- First reduction in a robot's wheel drive, 4:1, turning freely on a fixed 2 mm steel pin.
- Axial positions run from the motor's mounting face.
- Driven by a brass pinion: module 0.5, 12 teeth, shift +0.3, 15 mm away, at 1.9 to 5.9 mm.
- Drives a PA6 gear: module 0.5, 48 teeth, shift −0.3, 15 mm away, at 6.1 to 9.4 mm.
- Thrust faces of the housing: a 4 mm boss at 1.8 and a 4.3 mm boss at 10.5.
- About 1,200 rpm; 0.026 N m at peak, both ways. A little grease, enclosed.
- 200,000 a year, two per robot.

Both meshes sit at 15 mm, so the sizes follow: 48 teeth with a shift of −0.3 facing the brass pinion, and 12 teeth with +0.3 facing the PA6 gear. I mould them as one cluster, since a joint between them would have to carry the torque.

Acetal slides well on steel and brass, and runs better against PA6 than either plastic does against itself.

At peak the small teeth carry 0.026 / 0.003 = 8.7 N. Over the 3.3 mm of shared width that is 8.7 / (3.3 x 0.5 x 0.3) = 18 MPa, well within acetal's strength.

The large rim is 3.1 mm wide. A 1.2 mm recess between hub and rim evens out the thickness, so the teeth shrink true. The hub is 7 mm across, which leaves room for the gate outside the 4 mm thrust boss. The bore is 2.12 mm, and each end has 0.3 mm of play.

CAD program (CadQuery, mm):

```python
"""First gear."""

from math import acos, cos, degrees, pi, radians, sin, tan
import cadquery as cq

PINION = (0.5, 12, 0.3)
WHEEL_48 = (0.5, 48, -0.3)
BACKLASH = 0.07
PIN_D = 2


def polar(length, angle):
    return length * cos(radians(angle)), length * sin(radians(angle))


def gear(kind, z0, z1):
    """Involute teeth of 20 degrees, with one tooth on +x."""
    module, teeth, shift = kind
    pitch_r = module * teeth / 2
    base, root, tip = pitch_r * cos(radians(20)), pitch_r + module * (shift - 1.25), pitch_r + module * (shift + 1)
    involute = lambda r: degrees(tan(acos(base / r)) - acos(base / r))
    thick = module * (pi / 2 + 2 * shift * tan(radians(20))) - BACKLASH
    half = lambda r: degrees(thick / 2 / pitch_r) + involute(pitch_r) - involute(max(r, base))
    at = lambda r, side, k: polar(r, 360 * k / teeth + side * half(r))
    middle = base + 0.4 * (tip - base)
    profile = cq.Workplane("XY", origin=(0, 0, z0)).moveTo(*at(root, -1, 0))
    for k in range(teeth):
        profile = (
            profile.lineTo(*at(base, -1, k))
            .threePointArc(at(middle, -1, k), at(tip, -1, k))
            .lineTo(*at(tip, 1, k))
            .threePointArc(at(middle, 1, k), at(base, 1, k))
            .lineTo(*at(root, 1, k))
        )
        if k < teeth - 1:
            profile = profile.lineTo(*at(root, -1, k + 1))
    return profile.close().extrude(z1 - z0)


FIRST_W = (2.1, 5.2, 10.2)
GATED_HUB_D = 7


def dish_gear(wheel, z0, z1, hub_d):
    """The ring that cores a wheel out between its hub and its rim."""
    return (
        cq.Workplane("XY", origin=(0, 0, z0))
        .circle((wheel[0] * wheel[1] - 5) / 2)
        .circle(hub_d / 2)
        .extrude(z1 - z0)
    )


w0, w1, w2 = FIRST_W
result = (
    gear(WHEEL_48, w0, w1)
    .union(gear(PINION, w1, w2))
    .cut(dish_gear(WHEEL_48, w0, w1 - 1.9, GATED_HUB_D))
    .faces(">Z")
    .workplane(origin=(0, 0, 0))
    .hole(PIN_D + 0.12)
)
```
